- Forked end of a robot's forearm; holds two motors and the tilting torch head.
- Datum: centre of the rear face, x forward, y sideways.
- Rear neck: 44 mm spigot, 4 mm high; four M6 threads on 60 mm; 6 mm dowel 44 mm above centre; cables come through a 34 mm bore.
- Tilt axis at x = 320. The head is 87 mm wide and turns 120° either way.
- A reducer at y = 58 and a bearing cap at y = −58: 62 mm spigots, six M4 on 72 mm.
- Motors 40 mm square and 104 mm long lie across, at x = 145 from y = 58 inwards and at x = 70 from y = −58. Each drives a belt to the tilt axis, outside the seats.
- Each motor hangs from a plate on three M4: two 22 mm in front of its shaft, 31 mm up and down, and one 31 mm behind it.
- A belt cover on each side, at y = ±68: seven M4, 48 mm from the line between x = 67 and x = 320.
- A sensor socket M16x1.5 on top, at x = 203, y = −30.
- 43 N m at the rear face at rest, about 80 in motion.
- Splashes and spatter; 150 a year.

The housing rides at the end of the arm, so it is A356, sand-cast round one core with 7 mm walls above and below. It is 373 mm long, 106 mm high and 136 mm wide.

The motor room is 100 mm wide inside. A 104 mm motor that starts at y = 58 ends at y = −46, which leaves 4 mm. Each side has a tray 10 mm deep for its belt, with a window through which the motor comes out. The trays' floors are the reducer and cap seats, so one milling depth serves both.

The fork's cheeks stand 93 mm apart, 3 mm clear of the head on each side, and are 11.5 mm thick under the seats.

The four neck screws go in from the front, through a 72 mm hole in the fork's root. Their heads span 60 + 10 = 70 mm, so a straight driver reaches them; a cap closes the hole afterwards. The head and the motors must be out for this: the screws stand 21 mm above and below the middle, and the motors fill 20 mm each way.

CAD program (CadQuery, mm):

```python
"""Wrist housing.

The origin lies on the forearm's axis, 655 mm behind the rear face; x points forward, y sideways and z up.
J5 is the side at +y, whose motor tilts the head; J6 is the side at -y, whose motor turns the torch.
"""

import math
import cadquery as cq

FOREARM = 975  # from the origin to the tilt axis
STOCK = 3  # machining stock on castings
DRAFT = 1.2
DOWEL_PLAY = 0.02
LEAD = 0.5  # lead-in chamfer
M4_PITCH, M4_DRILL = 0.7, 3.3
M6_CLEAR = 6.6
DRILL_POINT = 140
WAYS = {"+X": (1, 0, 0), "-X": (-1, 0, 0), "+Y": (0, 1, 0), "-Y": (0, -1, 0), "+Z": (0, 0, 1), "-Z": (0, 0, -1)}
CENTRE = [(0, 0)]


def on(way, x=0, y=0, z=0):
    """The plane through a point that looks one way."""
    return cq.Plane(origin=(x, y, z), xDir=(0, 1, 0) if "X" in way else (1, 0, 0), normal=WAYS[way])


def polar(radius, angle):
    return radius * math.cos(math.radians(angle)), radius * math.sin(math.radians(angle))


def circle(count, pcd, first=0):
    return [polar(pcd / 2, first + 360 * k / count) for k in range(count)]


WAVE_SPIGOT = 62
WAVE_CASE_POINTS = circle(6, 72)
WRIST_POINTS = circle(4, 60, 45)
FORE_DOWEL = 6
WRIST_REAR = 655
WRIST_RADIUS, WRIST_SIDE, WRIST_WALL, WRIST_FLOOR, WRIST_WEB = 53, 68, 7, 58, 50
FORK_X, FORK_HALF, WRIST_INSIDE_X, ACCESS = 888, 46.5, 669, 72
COVER_REAR = 722
COVER_INSIDE = 42.5
COVER_MIDDLE, COVER_SPAN = (COVER_REAR + FOREARM) / 2, FOREARM - COVER_REAR
COVER_POINTS = [*((COVER_SPAN / 2 + x, y) for x, y in (polar(48, 70), polar(48, -70))), (0, 48), (0, -48),
                *((x - COVER_SPAN / 2, y) for x, y in (polar(48, 100), polar(48, 180), polar(48, -100)))]
BELT_PITCH = 5
PULLEY_TEETH = 20
BELT_LENGTH = {"J5": 450, "J6": 600}
BELT_SPAN = {axis: (length - BELT_PITCH * PULLEY_TEETH) / 2 for axis, length in BELT_LENGTH.items()}
PLATE_POINTS = [(22, 31), (22, -31), (-31, 0)]
SIDES = {"J5": ("+Y", 1), "J6": ("-Y", -1)}


def spun(points, plane, at=CENTRE):
    """The solids of revolution through (diameter, z) points, one at each place on the plane."""
    tool = cq.Workplane("XZ").polyline([(d / 2, z) for d, z in points]).close().revolve(360, (0, 0, 0), (0, 1, 0)).val()
    return cq.Workplane(plane).pushPoints(at).eachpoint(lambda loc: tool.moved(loc), True)


def rod(d, start, end, plane):
    return cq.Workplane(plane).workplane(offset=start).circle(d / 2).extrude(end - start)


def slot(length, width, start, end, plane):
    return cq.Workplane(plane).workplane(offset=start).slot2D(length, width).extrude(end - start)


def drilled(plane, at, d, depth):
    """Plain holes with the drill's point."""
    tip = d / 2 / math.tan(math.radians(DRILL_POINT / 2))
    return spun([(0, 1), (d, 1), (d, -depth), (0, -depth - tip)], plane, at)


def finished(plane, at, d, depth, drill, beyond):
    """Tapped or reamed holes; the drill goes further than the finished diameter."""
    end = depth + beyond
    tip = drill / 2 / math.tan(math.radians(DRILL_POINT / 2))
    return spun([(0, 1), (d, 1), (d, -depth), (drill, -depth), (drill, -end), (0, -end - tip)], plane, at)


def tapped_m4(plane, at, depth):
    return finished(plane, at, 4, depth, M4_DRILL, 2.5 * M4_PITCH)


def bored(plane, d, depth):
    """A bore with its lead-in chamfer."""
    return spun([(0, 1), (d + 2 * LEAD, 1), (d + 2 * LEAD, 0), (d, -LEAD), (d, -depth), (0, -depth)], plane)


def blend(body, near, radius):
    """Rounds the edges whose middles pass a test."""
    return body.edges().filter(lambda edge: near(edge.positionAt(0.5))).fillet(radius)


def wrist_outer():
    """The forked housing as cast; the parting is level."""
    rear, side, end = WRIST_REAR - STOCK - 1, WRIST_SIDE + STOCK + 1, FOREARM + WRIST_RADIUS + 10
    half = [(rear, 50), (rear + 22, side), (end, side), (end, FORK_HALF), (FORK_X, FORK_HALF)]
    points = [(x, -y) for x, y in half] + half[::-1]
    plan = (
        cq.Sketch()
        .polygon(points + points[:1])
        .vertices(cq.selectors.BoxSelector((rear - 10, -side - 10, -1), (FOREARM, side + 10, 1)))
        .fillet(8)
    )
    drawn = cq.Workplane("XY").placeSketch(plan).extrude(WRIST_RADIUS + 5, taper=DRAFT).mirror("XY", union=True)
    body = (
        cq.Workplane("XZ", origin=(0, side + 5, 0))
        .moveTo(FOREARM, -WRIST_RADIUS)
        .threePointArc((FOREARM + WRIST_RADIUS, 0), (FOREARM, WRIST_RADIUS))
        .lineTo(rear - 5, WRIST_RADIUS)
        .lineTo(rear - 5, -WRIST_RADIUS)
        .close()
        .extrude(2 * (side + 5))
        .intersect(drawn)
    )
    body = blend(body, lambda p: abs(p.z) > WRIST_RADIUS - 0.1 and abs(p.y) < FORK_HALF + 2 and p.x > FORK_X - 5, 4)
    return blend(body, lambda p: abs(p.z) > WRIST_RADIUS - 0.1 and abs(p.y) > 45 and p.x < WRIST_REAR + 24, 6)


def wrist_room():
    """The motor room with its windows, and the belt trays of both sides"""
    room = (
        cq.Workplane("XY")
        .box(FORK_X - 9 - WRIST_INSIDE_X, 2 * WRIST_WEB, 2 * (WRIST_RADIUS - WRIST_WALL))
        .edges()
        .fillet(5)
        .translate(((WRIST_INSIDE_X + FORK_X - 9) / 2, 0, 0))
        .union(rod(38, WRIST_REAR - 40, WRIST_INSIDE_X + 5, on("+X")))
        .union(rod(ACCESS - 6, FORK_X - 15, FOREARM - 40, on("+X")))
        .union(rod(56, -WRIST_SIDE, WRIST_SIDE, on("+Y", FOREARM)))
    )
    for axis, (way, sign) in SIDES.items():
        side = on(way, COVER_MIDDLE, sign * WRIST_SIDE)
        tray = slot(COVER_SPAN + 2 * COVER_INSIDE - 4, 2 * COVER_INSIDE - 4, WRIST_FLOOR + 2 - WRIST_SIDE, 30, side)
        window = (
            cq.Workplane("XY")
            .box(57, 20, 48)
            .edges("|Y")
            .fillet(4)
            .translate((FOREARM - BELT_SPAN[axis] + 4.5, sign * (WRIST_FLOOR - 5), 0))
        )
        room = room.union(tray).union(window)
    return room


part = wrist_outer().cut(wrist_room())

for axis, (way, sign) in SIDES.items():
    side = on(way, COVER_MIDDLE, sign * WRIST_SIDE)
    wrist_seat = on(way, FOREARM, sign * WRIST_FLOOR)
    plate_seat = on(way, FOREARM - BELT_SPAN[axis], sign * WRIST_FLOOR)
    part = (
        part.cut(cq.Workplane(side).rect(376, 112).extrude(STOCK + 4))
        .cut(slot(COVER_SPAN + 2 * COVER_INSIDE, 2 * COVER_INSIDE, WRIST_FLOOR - WRIST_SIDE, 2, side))
        .cut(bored(wrist_seat, WAVE_SPIGOT, 12.5))
        .cut(tapped_m4(wrist_seat, WAVE_CASE_POINTS, 13.5))
        .cut(tapped_m4(side, COVER_POINTS, 9))
        .cut(tapped_m4(plate_seat, PLATE_POINTS, 9.5))
    )

# rear
rear_face = on("-X", WRIST_REAR)
part = (
    part.cut(cq.Workplane(rear_face).rect(116, 112).extrude(STOCK + 4))
    .cut(bored(rear_face, 44, 15))
    .cut(drilled(rear_face, WRIST_POINTS, M6_CLEAR, 15))
    .cut(finished(rear_face, [(0, -44)], FORE_DOWEL + DOWEL_PLAY, 8, 5.8, 1))
)

# front, with half of the axis's zero mark: at zero, a key of 4 mm drops into both halves
part = part.cut(rod(ACCESS, -11, 1, on("+X", FORK_X))).cut(
    slot(18, 4, -5, 2, on("+X", FOREARM + WRIST_RADIUS, -(FORK_HALF - 8 + 9)))
)

# top: the sensor's socket, M16 x 1.5
sensor_socket = on("+Z", 858, -30, WRIST_RADIUS)
part = part.cut(finished(sensor_socket, CENTRE, 16, WRIST_WALL + 3.5, 16 - 1.5, 2.5 * 1.5))

result = part
```
